A work stand has a post of 50 mm square tube with 3 mm walls, and a removable aluminium holder for the panel's edge. Something has to join the two. The holder's foot is 125 × 200 mm. The post's centre lies 40 mm from one long edge of that foot and midway along it. Two M10 screws come down through the holder, 62 mm from the post's centre towards the far edge and 80 mm either side; they reach 12 mm below the foot.

The load is a holder of 2.3 kg, part of a light panel, and knocks when sheets are loaded. Two stands go with each of 40 cells a year, in a dry factory.

The joint needs a flat face for the holder and a weldable one for the post, so it is a single plate of mild steel, laser cut and welded on the tube's end. It takes the holder's outline of 125 × 200 mm, which supports the foot all over and leaves no ledge to catch a sheet.

The screws reach 12 mm into it, and the plate is 12 mm thick. The M10 threads therefore use their whole length and nothing sticks out below. The same thickness keeps the plate stiff where it overhangs the post.

The two holes are drilled and tapped after cutting. The corners have a 4 mm radius and the plate is tumbled, since people work beside it. It is powder coated together with the stand, with the threads masked.

The model, in build123d:

```python
"""Stand top."""

from build123d import *

HOLDER = (125, 200, 35)
CENTRE, CUT = [(0, 0)], Mode.SUBTRACT


def disc(d, z0, z1, on=Plane.XY, at=CENTRE, mode=Mode.ADD):
    with Locations(*[on.location * Pos(x, y, (z0 + z1) / 2) for x, y in at]):
        Cylinder(d / 2, abs(z1 - z0), mode=mode)


def bore(d, z0, z1, on=Plane.XY, at=CENTRE):
    disc(d, z0, z1, on, at, CUT)


def block(x0, x1, y0, y1, z0, z1, on=Plane.XY, mode=Mode.ADD, radius=0, taper=0):
    """A box from z0 toward z1, with upright edges of that radius."""
    with BuildSketch(on.offset(z0)) as plan:
        with Locations(((x0 + x1) / 2, (y0 + y1) / 2)):
            RectangleRounded(abs(x1 - x0), abs(y1 - y0), radius) if radius else Rectangle(abs(x1 - x0), abs(y1 - y0))
    extrude(plan.sketch, amount=z1 - z0, taper=taper, mode=mode)


HOLDER_X = (-40, HOLDER[0] - 40)


def holder_bolts():
    return [(62, y) for y in (80, -80)]


with BuildPart() as top:
    block(*HOLDER_X, -HOLDER[1] / 2, HOLDER[1] / 2, 0, 12, radius=4)
    bore(10, 0, 12, at=holder_bolts())

result = top.part
```
